- Carries a motor's rotor and, hanging below it, a pump impeller. 4,000 a year.
- Heights are in mm from the lower bearing's underside.
- Lower bearing: 12 mm bore, 0 to 10, fitted from below.
- Rotor core: 14.5 mm bore, 27 to 67, pressed on from above.
- Upper bearing: 10 mm bore, 86 to 95, pressed down by a 45 N spring.
- Lip seal for a 12 mm shaft: −8 to −1. Rubber slinger, 11 mm bore: −24 to −21.
- Impeller: seats upward at −174. Its hub is 9 mm long, with a 9 mm bore and a flat 3.6 mm from the axis. An M4 x 10 screw with a 1 mm washer clamps it from below.
- Must not touch the 12.5 mm roof hole that starts at −172.
- 3,450 rpm; 0.35 N m in a jam; at the impeller 9 N sideways and 30 N down.
- The lower end runs in gritty coolant at up to 70 °C.

Stiffness decides the long lower part, because no bearing may run in the grit. At 11.8 mm thick, 9 N at the impeller bends it 9 × 186² × 271.5 / (3 × 210,000 × 952) = 0.14 mm. The roof hole leaves 0.35 mm.

It is turned from C45 bar. Its journals, seal track and knurl are ground together between centres, so that they share one axis. The diameter steps up from 11.8 mm to an 11.92 mm seal track and a 12.01 mm journal. The lower bearing therefore slides past the track without scraping it. But C45 bar has only about 200 HB, too soft under a lip seal that gritty splashes can reach: the track would wear into a groove. The seal track, from −11 to −1, is therefore induction hardened to 55 HRC before it is ground, deep enough to leave at least 0.3 mm of hard layer afterwards. The heat can bend so slender a shaft, so it is checked and straightened before grinding.

A 16.5 mm collar locates this bearing on one side and the rotor core on the other. The core grips a ground knurl 14.55 mm across. The 14.3 mm neck above lets it pass freely and ends in the upper bearing's shoulder. Grooves 1.3 mm wide let the grinding wheel run out at both journals.

The impeller's seat is 8.96 mm across with a driving flat. It is 8.7 mm long, 0.3 mm shorter than the hub, so the washer clamps the hub and not the shaft's end.

The part in CadQuery (millimetres):

```python
"""Shaft. z runs up; the lower bearing's underside, the brief's zero, is at z = 38."""

from math import radians, tan
import cadquery as cq

SHIELD_Z = 27
LOWER = (12, 32, 10)
UPPER = (10, 30, 9)
LOWER_Z = 38
UPPER_Z = 124
WAVE_Z, JOURNAL_FIT = UPPER_Z + UPPER[2], 0.01  # journals m5
CORE_Z = 65
CORE_L = 40
ROTOR_BORE = 14.5
ROTOR_FIT = 0.05
SHAFT_D, SHOULDER_Z = 11.8, -136
TRACK_D, COLLAR_D, RELIEF_W, RELIEF_DEEP = 11.92, 16.5, 1.3, 0.2  # the seal's track is smaller than the journal behind it, and induction hardened to 55 HRC
TIP_D, TIP_FLAT, TIP_PLAY, HUB_L, HUB_NIP = 9, 3.6, 0.02, 9, 0.3  # the tip ends inside the hub, so that the screw clamps it
TIP_Z = SHOULDER_Z - HUB_L + HUB_NIP


def turned(*points):
    """A solid of revolution about z through (r, z)."""
    return cq.Workplane("XZ").polyline(points).close().revolve(360, (0, 0, 0), (0, 1, 0))


def ring(bore, outside, z0, z1):
    return cq.Workplane("XY", origin=(0, 0, z0)).circle(outside / 2).circle(bore / 2).extrude(z1 - z0)


def blind_hole(d, tapped, drill, drilled):
    """From z = 0 up, ending in a 140 degree point."""
    return turned((0, 0), (d / 2, 0), (d / 2, tapped), (drill / 2, tapped), (drill / 2, drilled),
                  (0, drilled + drill / 2 * tan(radians(20))))


def shaft_profile():
    """(r, z) from the impeller's end up."""
    tip, plain, collar, neck = TIP_D / 2 - TIP_PLAY, SHAFT_D / 2, COLLAR_D / 2, ROTOR_BORE / 2 - 0.1
    track, lower, knurl, upper = [d / 2 for d in (TRACK_D, LOWER[0] + JOURNAL_FIT, ROTOR_BORE + ROTOR_FIT, UPPER[0] + JOURNAL_FIT)]
    shoulder, core_top = LOWER_Z + LOWER[2], CORE_Z + CORE_L
    return [(tip - 0.5, TIP_Z), (tip, TIP_Z + 0.5), (tip, SHOULDER_Z), (plain - 0.45, SHOULDER_Z), (plain, SHOULDER_Z + 1.5),
            (plain, SHIELD_Z - 1), (track, SHIELD_Z), (track, LOWER_Z - 1), (lower, LOWER_Z), (lower, shoulder), (collar, shoulder),
            (collar, CORE_Z), (knurl, CORE_Z), (knurl, core_top - 1), (neck, core_top),
            (neck, UPPER_Z), (upper, UPPER_Z), (upper, WAVE_Z - 0.5), (UPPER[0] / 2 - 0.5, WAVE_Z)]


shaft = turned((0, TIP_Z + 4.3), (2.5, TIP_Z), *shaft_profile(), (2.5, WAVE_Z), (0, WAVE_Z - 4.3))  # a centre hole in each end
for d, z in ((LOWER[0], LOWER_Z + LOWER[2] - RELIEF_W), (UPPER[0], UPPER_Z)):  # the grinding wheel runs out in these grooves
    shaft = shaft.cut(ring(d - 2 * RELIEF_DEEP, COLLAR_D, z, z + RELIEF_W))

flat = (
    cq.Workplane("XY")
    .box(TIP_D, TIP_D, HUB_L, centered=(False, True, False))
    .translate((TIP_FLAT - TIP_PLAY, 0, SHOULDER_Z - HUB_L))
)
shaft = shaft.cut(flat)
shaft = shaft.cut(blind_hole(4, 11, 3.3, 14).translate((0, 0, TIP_Z)))

result = shaft
```
